Motor wires in a drone's rotor cage run in an open channel and leave through the wall toward the hinges; cover them. Datum (mm): cage's centre on its floor, z up, hinge side −x; rotor centres (0, ±53).
- Channel rim: z 6.3. Outline: between circles of radius 49 about the rotor centres, from the wall to a round end of radius 6.2 about (−1.4, 0).
- Screw bosses level with the rim at (0.4, 0) and (−49.4, ±42), for 1.4 x 4 screws.
- A pillar, 5.7 across, stands at (−42, 0).
- Wires, three of 1.3 per motor, leave through openings in the wall at |y| 32 to 37 and climb outside it to z 12; they should hardly show from inside, and never touch a propeller.
- Wall's inner face: x −51.9 at z 6.3, −53.2 at z 16 and above. A guard's lip begins at z 20.3.
- Propellers: radius 48, z 10 to 18, up to 15,400 rpm.
- 60,000 a year.

A loose wire here would meet a blade at once, so the cover follows the channel's whole outline and is screwed at three points, one at the round end and two near the wall. The plate is 1.2 mm thick and stays outside the 49 mm circles, except at the round end. That comes within 46.8 mm of each rotor centre, so in plan its edge reaches about 1 mm inside the blade tips' circle, at least 2.5 mm below the blades.

Where the wires leave, two uprights stand in front of the wall, from y 33.5 to 51.2 on each side and up to z 19.5, just below the guard's lip. They hide all but about 1 mm of each opening's width. They are about 1 mm thick and lean outward by 3°, toward the wall, which leaves about 3 mm to the blade tips.

The lean also serves the injection mould: it opens straight up and down, and the cavity rises behind each upright without a slide. ABS is enough, as the cover carries no load but its own screws. A 6 mm hole lets the pillar through with a little play.

CAD program (build123d, mm):

```python
"""Wire cover."""

import functools
import math
from build123d import *

ADD = Mode.ADD
CUT = Mode.SUBTRACT
BOTH = (1, -1)
WALL = 1.2  # shells and covers
DRAFT = 0.6  # degrees, on long faces
ROTOR_Y = 53
SMALL_HOLE = 1.6
WEB_R = 49
WEB_END = 52
TOWER_X, TOWER_D = 42, 5.4  # the pillar: its distance from the centre, and its width at the top; it is 5.7 across at the cover
DUCT_Z = 6.3
JUNCTION_R = 6.2
COVER_SCREWS = ((0.4, 0), (-49.4, 42), (-49.4, -42))
COVER_TAB, COVER_TAB_TOP, COVER_EDGE, COVER_NOSE = (33.5, 51.2), 19.5, -51.8, 4.8


def lean(height, angle=DRAFT):
    return abs(height) * math.tan(math.radians(angle))


def face(points):
    return Face(Wire.make_polygon(points))


def pad(xs, ys, root, tip, mode=ADD, draft=DRAFT, plane=Plane.XY):
    """A block or pocket that has these sizes at its root and narrows toward its tip."""
    (x0, x1), (y0, y1) = sorted(xs), sorted(ys)
    ends = [[(x0 + d, y0 + d, z), (x1 - d, y0 + d, z), (x1 - d, y1 - d, z), (x0 + d, y1 - d, z)] for z, d in ((root, 0), (tip, lean(tip - root, draft)))]
    return loft([plane * face(end) for end in ends], ruled=True, mode=mode)


def peg(at, d, root, tip, mode=ADD, draft=DRAFT, plane=Plane.XY):
    """A round boss or hole that is d across at its tip and widens toward its root."""
    ends = ((root, d / 2 + lean(tip - root, draft)), (tip, d / 2))
    return loft([plane * Face(Wire.make_circle(r, Plane((*at, z)))) for z, r in ends], ruled=True, mode=mode)


def span(half, middle=0):
    return middle - half, middle + half


WHEELS = ((0, ROTOR_Y), (0, -ROTOR_Y))


def duct(inset, edge, root, tip, draft=DRAFT):
    """The waisted plate between the rotors' circles on the hinge side, which lies over the wire channel."""
    with BuildPart() as web:
        pad((edge, 0), span(WEB_END - inset), root, tip, draft=draft)
        for at in WHEELS:
            peg(at, 2 * (WEB_R + inset), tip, root, CUT, draft)
        peg((COVER_NOSE - JUNCTION_R, 0), 2 * (JUNCTION_R - inset), root, tip, draft=draft)
    return web.part


@functools.cache
def make_wire_cover():
    top, rake = DUCT_Z + WALL, lean(COVER_TAB_TOP - DUCT_Z, 3)
    with BuildPart() as cover:
        add(duct(0, COVER_EDGE, DUCT_Z, top, 0))
        for end in BOTH:
            # uprights that hide the wires where they leave for the hinges
            rows = ((COVER_EDGE, 1.05, DUCT_Z, 0), (COVER_EDGE - rake, 0.95, COVER_TAB_TOP, lean(COVER_TAB_TOP - DUCT_Z)))
            loft([face([(x + u, end * y, z) for u, y in ((0, COVER_TAB[0] + d), (t, COVER_TAB[0] + d), (t, COVER_TAB[1] - d), (0, COVER_TAB[1] - d))]) for x, t, z, d in rows], ruled=True)
        with Locations((0, 0, top)):
            with Locations(*COVER_SCREWS):
                Hole(SMALL_HOLE / 2, 2 * WALL)
            with Locations((-TOWER_X, 0)):
                Hole(TOWER_D / 2 + 0.3, 2 * WALL)
    return cover.part


result = make_wire_cover()
```
